Two of these rods push a plate down 12 mm to eject pipette tips and to drive six foil spikes; springs bring it back.

Heights are from the plate's top face, at rest. The plate is 10 mm thick, of aluminium 6061-T6, with a countersunk M5 hole under each rod, 5.5 mm wide at the top face. The nearest part beside a rod stands 8 mm from its axis. An 8 mm bore in an aluminium block guides the rod from 3 to 53 mm. Above that the return spring, 8.6 mm inside, stands round the rod and pushes up with 5 N on a cap. The cap sits on the rod's top at 89 mm; it is 10 mm high with a 3.2 mm hole.

The drive pushes down on the two caps with 190 N at peak, shared equally. The spikes stand 59 mm behind the rods, so the whole reaction may act there. Dry, but near salty reagents. 800 a year.

The offset of the spikes matters more than the push. Each rod takes 95 N x 59 mm = 5.6 N m of bending. With 50 mm of guide it would jam only at a friction coefficient above 50 / (2 x 59) = 0.42. Dry steel on aluminium can exceed that, so the bore needs a little grease, and the pair has to be tested.

I turn it from 303 stainless and grind it centreless to 7.94 mm, which leaves 0.06 mm of play in the bore and a smooth surface. It is 89 mm long, from plate to cap.

The lower end is tapped M5, 12 mm deep, and the thread makes this the weakest section. With 7.94 mm outside and 5 mm inside, the bending stress is about 135 MPa, which 303 bar carries. The top takes M3, 7 mm deep; it only holds the cap, since the push goes through the rod's end face. Both ends have 0.3 mm chamfers, and the upper one enters the bore without scraping it.

The joint with the plate needs a foot. A plain end bears only on a ring from 5.5 to 7.34 mm, with a section modulus of 26.6 mm³, so the bending puts 5,600 / 26.6 = 211 MPa on its edge. To keep the face shut the screw must clamp with as much again. That makes 420 MPa, and the plate yields at about 275. So the rod has a foot in one piece with it, 12 mm across and 2.5 mm thick, which stays 0.5 mm below the block and 2 mm from the nearest part beside it. Inside its chamfer the foot bears from 5.5 to 11.4 mm, with a section modulus of 138 mm³. The bending then puts 5,600 / 138 = 41 MPa on the edge, and the screw as much again, 82 MPa in all. For that the screw must clamp at 3.2 kN or more, which an M5 can do. A 0.4 mm radius eases the corner between foot and rod, and ends just below the bore. With its foot the rod goes in from below, and is ground by infeed.

The model, in build123d:

```python
"""Stripper rod. The plate's top face, from which the brief counts heights, lies at z = 19 (BARREL_LOW)."""

from build123d import *

BARREL_LOW = 19
P_PLATE_Z = 121
STRIP_ROD_D = 8
STRIP_HEAD_H = 13
STRIP_ROD_TOP = P_PLATE_Z - STRIP_HEAD_H
ROD_PLAY = 0.06
ROD_THREADS = ((5, 12), (3, 7))
ROD_FOOT = (12, 2.5, 0.4)  # diameter, thickness, and the radius above it; spreads the spikes' bending over the plate, 0.5 below the block
PITCH = {3: 0.5, 4: 0.7, 5: 0.8, 6: 1, 8: 1.25}
UP = (0, 0, 1)
DOWN = (0, 0, -1)
STAND = (Align.CENTER, Align.CENTER, Align.MIN)


def toward(point, way, side=None):
    """A place whose z points along way."""
    return Plane(point, x_dir=side, z_dir=way).location


def bore(points, way, d, depth):
    with Locations(*[toward(p, way) for p in points]):
        Cylinder(d / 2, depth, align=STAND, mode=Mode.SUBTRACT)


def tap(points, way, size, depth):
    """A blind thread, drilled three pitches deeper."""
    bore(points, way, size, depth)
    bore(points, way, size - PITCH[size], depth + 3 * PITCH[size])


def turned(*outline):
    """Revolves an outline of (diameter, z) about z."""
    with BuildSketch(Plane.XZ) as section:
        Polygon(*[(d / 2, z) for d, z in outline], align=None)
    revolve(section.sketch, Axis.Z)


d, top, (foot, thick, corner) = STRIP_ROD_D - ROD_PLAY, STRIP_ROD_TOP, ROD_FOOT
with BuildPart() as rod:
    turned((0, BARREL_LOW), (foot - 0.6, BARREL_LOW), (foot, BARREL_LOW + 0.3), (foot, BARREL_LOW + thick), (d, BARREL_LOW + thick), (d, top - 0.3), (d - 0.6, top), (0, top))
    fillet(rod.edges().filter_by(GeomType.CIRCLE).group_by(Axis.Z)[2].sort_by(SortBy.RADIUS)[0], corner)  # where the foot meets the rod
    for z, way, (size, deep) in zip((BARREL_LOW, top), (UP, DOWN), ROD_THREADS):
        tap([(0, 0, z)], way, size, deep)

result = rod.part
```
